Job: the base plate for the gearbox of a rail cart, welded into the frame. Zero is the gearbox's output shaft on the cart's centre line, with x across and y toward the driven axle.

The gearbox stands with its feet 160 mm below the shaft, on M16 bolts at x = ±95, y = -220 and 15. Two 10 mm dowels at x = ±100, y = -84 fix it once it is lined up. A start twists it with 1,730 N m about the shaft.

On top of the plate stand 20 mm frame plates centred on y = -403 and 212, and bearing stools out to x = ±450. Gears of 174 mm radius turn at x = ±515 to ±575, about an axis at y = 222 and shaft height. Nothing may reach lower than 185 below the shaft, and nobody can get underneath. 60 a year.

Height is the tight dimension: from the gearbox feet to the lower limit there are 25 mm. A 15 mm plate uses 15 of them and leaves no room for nuts, which nobody could reach anyway. The four M16 holes are therefore tapped. The twist at a start loads each bolt with 1,730 / 0.235 / 2 = 3.7 kN, which is little for 15 mm of thread.

The gears dip to 14 mm below the plate's top, so the plate must end short of them. At 1,000 wide it clears their faces by 15 mm and still reaches 50 past the stools. Lengthwise it runs from y = -423 to 232, which leaves a 10 mm ledge outside each frame plate for the weld.

It is laser-cut from S235 with 20 mm corner radii. The bolt holes are drilled from a jig in the welded frame. The dowel holes are reamed through the gearbox feet after lining up.

The part in FreeCAD (millimetres):

```python
"""Drive bed. x and y start at the gearbox's output shaft, but z = 0 is the plate's top, 160 below the shaft."""

import FreeCAD as App
import Part
from FreeCAD import Vector

PLATE_T = 15
AXLE_Y = 1665
MODULE = 6
GEAR_TEETH = 56
PINION_TEETH = 18
LINE_Y = AXLE_Y - MODULE * (GEAR_TEETH + PINION_TEETH) / 2
REDUCER_HOLES = [(x, y) for x in (-95, 95) for y in (-220, 15)]  # ZQ250: 190 x 235
BED_W = 1000
BED_Y0 = 1020
BED_Y1 = 1675
DOWEL_D = 10
REDUCER_DOWELS = [(-100, -84), (100, -84)]


def holes(points, d):
    return [Part.makeCylinder(d / 2, PLATE_T + 2, Vector(x, y, -PLATE_T - 1)) for x, y in points]


bed = Part.makeBox(BED_W, BED_Y1 - BED_Y0, PLATE_T, Vector(-BED_W / 2, BED_Y0 - LINE_Y, -PLATE_T))
bed = bed.makeFillet(20, [e for e in bed.Edges if e.BoundBox.ZLength > PLATE_T / 2])
bed = bed.cut(holes(REDUCER_HOLES, 16) + holes(REDUCER_DOWELS, DOWEL_D - 0.02))

result = bed
Part.show(result)
```
